Two identical coupling halves meet face to face, and each carries one of these seals; the pair must hold water-glycol at 16 bar, 5 to 65 °C. It seals against its own twin, not against metal.

The groove, measured back from the mating face, is 2.8 mm deep between diameters 30 and 36.5. Its outer wall has an undercut to 37.7 mm, from 0.9 to 2.0 mm deep. The pipe's bore is inside the 30 mm wall, and coolant reaches the groove through the gap between the faces. That gap is 0.05 to 0.35 mm once the halves are locked.

The halves are pushed together and twisted by hand, so closing should take no more than about 30 N. The seal must stay in its groove when the halves part under pressure, and be replaceable by hand. Make 10,000 a year.

Squeezing a solid ring hard enough for 16 bar would fight the user's hands. So the section is a C that opens toward the bore: the coolant itself presses the lip against its twin.

The lip is 0.7 mm thick and stands 0.7 mm proud. Two lips overlap by 1.4 mm, so even at the widest gap of 0.35 mm they still bend by more than 1 mm between them. I estimate 12 N to close, to be tested.

A bead of 37.5 mm snaps 0.5 mm behind the groove's edge and holds the seal in when the halves part. It is 1.3 mm wide in a 1.1 mm undercut, which squeezes it by 15% and seals the back way round. The rear leg grips the groove's inner wall by 0.2 mm.

The material is EPDM, for hot glycol. The mould parts at the front of the bead, away from the sealing lip, and the rubber strips off the core.

The model, in FreeCAD:

```python
"""Face seal. A C that opens toward the bore, so that pressure loads its lip."""

import FreeCAD as App
import Part
from FreeCAD import Vector

SEAL_ID = 30
SEAL_OD = 36.5
SEAL_DEPTH = 2.8
SEAL_PROUD = 0.7
UNDERCUT_D, UNDERCUT_X, UNDERCUT_W, SEAL_GRIP, SEAL_LIP_T, SEAL_HEEL_D = 37.7, 2, 1.1, 0.2, 0.7, 34.2
BEAD_X, BEAD_D = UNDERCUT_X - UNDERCUT_W - SEAL_GRIP, UNDERCUT_D - SEAL_GRIP
FACE_SEAL = [(-SEAL_PROUD, SEAL_ID + 0.6), (-SEAL_PROUD, SEAL_ID + 1.8), (0, SEAL_HEEL_D + 0.4), (0, SEAL_OD), (BEAD_X, SEAL_OD), (BEAD_X, BEAD_D),
             (UNDERCUT_X, BEAD_D), (UNDERCUT_X, SEAL_OD), (SEAL_DEPTH, SEAL_OD), (SEAL_DEPTH, SEAL_ID - 2 * SEAL_GRIP),
             (SEAL_DEPTH - SEAL_LIP_T, SEAL_ID - 2 * SEAL_GRIP), (SEAL_DEPTH - 0.9, SEAL_HEEL_D), (0.8, SEAL_HEEL_D), (SEAL_LIP_T - SEAL_PROUD, SEAL_ID + 0.6)]


def turned(outline):
    """The outline revolved about the x axis."""
    points = [Vector(x, d / 2, 0) for x, d in outline]
    face = Part.Face(Part.makePolygon(points + points[:1]))
    return face.revolve(Vector(0, 0, 0), Vector(1, 0, 0), 360)


seal = turned(FACE_SEAL)
heel_edges = [e for e in seal.Edges
              if isinstance(e.Curve, Part.Circle) and abs(2 * e.Curve.Radius - SEAL_HEEL_D) < 0.01]
seal = seal.makeFillet(0.5, heel_edges)

result = seal
Part.show(result)
```
